Turned by hand, this sleeve locks a drone's folding arm open without play, must not shake loose in flight, and must stay on the arm when it is undone. Distances run outward from the joint plane: the fixed root has a face 39.5 mm square at 0 and a nose 34.5 mm across there, narrowing at 5° a side for 10 mm; the moving knuckle is 33 mm across, with an M33 × 2 thread from 14 to 24 mm, then a plain land 30 mm across up to 45.3 mm, and a bead 30.7 mm across up to its end at 47 mm. The joint bends under 31 N m, the sleeve must draw back at least 11 mm before the arm can fold, and four on each aircraft make 16,000 a year, used in rain from -20 to 50 °C.

Play at the joint is magnified at the rotor, so the sleeve closes on a cone and not on a flat face. Its mouth has the nose's 5° taper and stops 1.5 mm short of the root's face, so that the cone seats first. A gap of 0.6 mm would be too small for a sleeve used in rain: it closes once the bore is 2 × 0.6 × tan 5° = 0.1 mm wider than the nose, and damp alone can swell PA6-GF30 by some 0.3%, which is 0.1 mm here. With any cutting tolerance on top, the flat face would then touch first and the play return. The 1.5 mm allow 2 × 1.5 × tan 5° = 0.26 mm.

The thread must let the sleeve go that far in. If it started at 14 mm, just where the knuckle's own thread ends against the plain 33 mm, it would stop the sleeve there, and any bore wider than the nose would leave play. So it starts at 16 mm, with the plain 33.1 mm bore carried on up to it, which gives 2 mm of run. Its 8 mm are four turns; 31 N m pulls on them with at most 31,000 / (π × 16²) = 39 N per mm of girth, or about 10 MPa of shear if only half their length is solid.

PA6-GF30 is moulded with the grip, then bored, threaded and grooved in one chucking to keep cone and thread true. If the sleeve alone carried the 31 N m as a tube, the stress would be about 15 MPa.

The outside is 40 mm across, with 30 ribs for wet or gloved hands. Behind the thread a groove 32.5 mm across takes an O-ring of 1.5 mm cord, which the 30 mm land squeezes by 0.25 mm. Its drag stops the sleeve from working loose.

Once undone, the sleeve runs back 16 mm. There the ring meets the bead, while the sleeve's own 31 mm bore would pass it.

The part in FreeCAD (millimetres):

```python
"""Lock sleeve."""

import math
import FreeCAD as App
import Part
from FreeCAD import Vector


def tan(degrees):
    return math.tan(math.radians(degrees))


def turned(corners):
    """A plain round piece from half its section, as (radius, z)."""
    points = [Vector(r, 0, z) for r, z in corners]
    face = Part.Face(Part.makePolygon(points + points[:1]))
    return face.revolve(Vector(0, 0, 0), Vector(0, 0, 1), 360)


NOSE_D, NOSE_CONE, SLEEVE_GAP = 34.5, 5, 1.5  # the sleeve seats on this cone, clear of the root's face even when damp has swollen it, and so takes up all play
LOCK_D, LOCK_PITCH, SLEEVE_THREAD = 33, 2, (16, 24)  # M33 x 2; the knuckle's starts at 14, so the sleeve can run 2 further in
SLEEVE_D, SLEEVE_LENGTH, SLEEVE_RIBS, SLEEVE_BAND = 40, 41, 30, 4
DRAG_GROOVE = (32.5, 27.5, 29.5)  # diameter, from, to: its O-ring keeps the sleeve from shaking loose
KNUCKLE_D = 30


def nose_radius(x):
    return NOSE_D / 2 - x * tan(NOSE_CONE)


def moulded_sleeve():
    grip, core = SLEEVE_LENGTH - 8, SLEEVE_D / 2 - 0.9
    body = turned([(LOCK_D / 2 - 0.2, SLEEVE_GAP), (SLEEVE_D / 2 - 0.2, SLEEVE_GAP), (SLEEVE_D / 2, SLEEVE_BAND), (core, SLEEVE_BAND), (core - 0.3, grip), (core - 1.6, SLEEVE_LENGTH),
                   (KNUCKLE_D / 2 - 0.2, SLEEVE_LENGTH), (KNUCKLE_D / 2 + 0.05, SLEEVE_THREAD[0] + 1), (LOCK_D / 2 - 0.35, SLEEVE_THREAD[0] - 1)])
    inner, outer = core - 1.2, SLEEVE_D / 2 - 0.1
    inset = (grip - SLEEVE_BAND) * tan(0.6)
    # the wedge narrows along y, so it is stood up to narrow along z
    rib = Part.makeWedge(inner, SLEEVE_BAND, -1.2, -1.2 + inset, inner + inset,
                         outer, grip, 1.2, 1.2 - inset, outer - inset)
    rib = rib.rotated(Vector(0, 0, 0), Vector(1, 0, 0), 90)
    ribs = [rib.rotated(Vector(0, 0, 0), Vector(0, 0, 1), 360 * k / SLEEVE_RIBS) for k in range(SLEEVE_RIBS)]
    return body.fuse(ribs).removeSplitter()


def sleeve_bore(thread):
    """As (radius, z); thread is the diameter at which the thread stands."""
    (start, end), plain, minor = SLEEVE_THREAD, LOCK_D / 2 + 0.05, (LOCK_D - LOCK_PITCH) / 2
    cone = [(nose_radius(SLEEVE_GAP) + 0.4, SLEEVE_GAP), (nose_radius(SLEEVE_GAP + 0.4), SLEEVE_GAP + 0.4), (plain, (NOSE_D / 2 - plain) / tan(NOSE_CONE))]
    return [*cone, (plain, start - 1), (thread / 2, start), (thread / 2, end + 2), (minor, end + 2.01), (minor, SLEEVE_LENGTH)]


sleeve = moulded_sleeve()
sleeve = sleeve.cut(turned([(0, SLEEVE_GAP), *sleeve_bore(LOCK_D), (0, SLEEVE_LENGTH)]))
groove_d, groove_start, groove_end = DRAG_GROOVE
sleeve = sleeve.cut(Part.makeCylinder(groove_d / 2, groove_end - groove_start, Vector(0, 0, groove_start)))

result = sleeve.removeSplitter()
Part.show(result)
```
